Job: shut the inboard side of a robot's wheel hub, carry one wheel bearing and hold the tyre on that side. Datum: the tyre's middle plane on the axle, z outboard.

- Rim: face at z −27, bore 136 from there to z −11, six M4 threads on a 148 circle. It carries the other wheel bearing, of the same size, from z −2 to 11, with a shoulder outboard of it.
- Bearing: 100 × 125 × 13, from z −25 to −12. Its outer ring turns with the wheel.
- Shaft seal: 105 × 120 × 7, from z −32 to −25.
- Tyre: its bead sits on a 160 seat and must be squeezed at z −27. The recess beside the bead is 170.4 across.

The wheel carries 1,900 N in shocks, with side thrust of up to 1,300 N. Mud and water outside, grease inside. 120 a year.

Bearing, seal and rim must share one axis, so one turned piece carries all three, with pilot, bearing seat and seal seat cut in one chucking. It is 6061, from tube.

A spigot of 135.97, a g6 fit, enters the rim's 136 bore. Its play of 0.03 lets the cover sit 0.015 off the rim's axis, and the two wheel bearings, 23 apart, 2.2 minutes of arc out of line. A looser spigot of 135.88 would let them stand 9 minutes out, near the most that ball bearings bear. Inside, the bearing seat is 124.98, slightly tight because the outer ring turns and would otherwise creep. But aluminium outgrows the steel ring by 0.0014 per degree, so this 0.02 is gone at 34 °C, and the motor in the hub adds its own heat. The seat alone doesn't hold the ring on a hot day: the ring must also be set in retaining compound, of a grade that fills gaps of 0.1. At z −25 the bore steps down to 120. This shoulder, 2.5 wide, takes the side thrust that pushes the wheel outboard (the rim's shoulder takes it inboard), and the 120 bore beyond it is the seal's seat. The spigot's wall is 5.5.

The flange is 5 thick and 170 across. It reaches 5 mm over the tyre's seat to squeeze the bead, and fits the tyre's recess. Its outer edges are chamfered 1 so that they do not cut the rubber.

Six countersunk holes for M4 leave the face smooth, so mud finds no screw heads to cling to. The joint to the rim is bedded in liquid gasket.

CAD program (FreeCAD, mm):

```python
"""Hub cover. The wheel's inner side and inner rim flange. It is bedded on the rim in liquid gasket, which isn't drawn"""

import math
import FreeCAD as App
import Part
from FreeCAD import Vector

Z = Vector(0, 0, 1)


def ring_of(circle, angles, z=0):
    """Places on a bolt circle of that diameter about the z axis."""
    return [Vector(circle / 2 * math.cos(math.radians(a)), circle / 2 * math.sin(math.radians(a)), z) for a in angles]


CLEARANCE = {3: 3.4, 4: 4.5, 5: 5.5, 6: 6.6}
COUNTERSINK = {3: 6.72, 4: 8.96, 5: 11.2}  # ISO 10642
LEAD_IN = 0.5
RIM_D = 170
SEAT_W = 54
HUB_BEARING = (100, 125, 13)
INNER_BEARING_Z = -25
SEAL = (105, 120, 7)
HUB_SEAT_D = HUB_BEARING[1] - 0.02
RIM_CIRCLE = 148
RIM_ANGLES = range(0, 360, 60)
COVER_SPIGOT_D = 136  # the rim's bore; the spigot is 0.03 smaller, g6, to keep both wheel bearings in line
RIM_FLANGE_T = 5


def holes(shape, mouths, way, d, depth):
    for mouth in mouths:
        shape = shape.cut(Part.makeCylinder(d / 2, depth, mouth, way))
    return shape


def coned(shape, mouths, way, wide, narrow):
    """A 90 degree countersink or lead-in."""
    for mouth in mouths:
        shape = shape.cut(Part.makeCone(wide / 2, narrow / 2, (wide - narrow) / 2, mouth, way))
    return shape


def countersunk(shape, mouths, way, d, depth):
    shape = holes(shape, mouths, way, CLEARANCE[d], depth)
    return coned(shape, mouths, way, COUNTERSINK[d], CLEARANCE[d])


def broken(profile):
    """The corners of a profile, with each (r, z, c) chamfered by c."""
    points = []
    for before, here, after in zip([profile[-1], *profile], profile, [*profile[1:], profile[0]]):
        corner = Vector(here[0], 0, here[1])
        if len(here) > 2:
            for other in (before, after):
                along = Vector(other[0], 0, other[1]) - corner
                along.normalize()
                points.append(corner + along * here[2])
        else:
            points.append(corner)
    return points


def turned(profile):
    """Revolves a profile of (r, z) or (r, z, chamfer) about z."""
    points = broken(profile)
    section = Part.Face(Part.makePolygon(points + points[:1]))
    return section.revolve(Vector(0, 0, 0), Z, 360)


SPACER_Z = INNER_BEARING_Z + HUB_BEARING[2]
HUB_COVER_Z = (-SEAT_W / 2 - RIM_FLANGE_T, -SEAT_W / 2)
HUB_COVER_PROFILE = [(SEAL[1] / 2, HUB_COVER_Z[0], LEAD_IN), (RIM_D / 2, HUB_COVER_Z[0], 1), (RIM_D / 2, HUB_COVER_Z[1], 1), (COVER_SPIGOT_D / 2 - 0.015, HUB_COVER_Z[1]),
                     (COVER_SPIGOT_D / 2 - 0.015, SPACER_Z, LEAD_IN), (HUB_SEAT_D / 2, SPACER_Z, LEAD_IN), (HUB_SEAT_D / 2, INNER_BEARING_Z), (SEAL[1] / 2, INNER_BEARING_Z)]

part = turned(HUB_COVER_PROFILE)
part = countersunk(part, ring_of(RIM_CIRCLE, RIM_ANGLES, HUB_COVER_Z[0]), Z, 4, RIM_FLANGE_T)

result = part
Part.show(result)
```
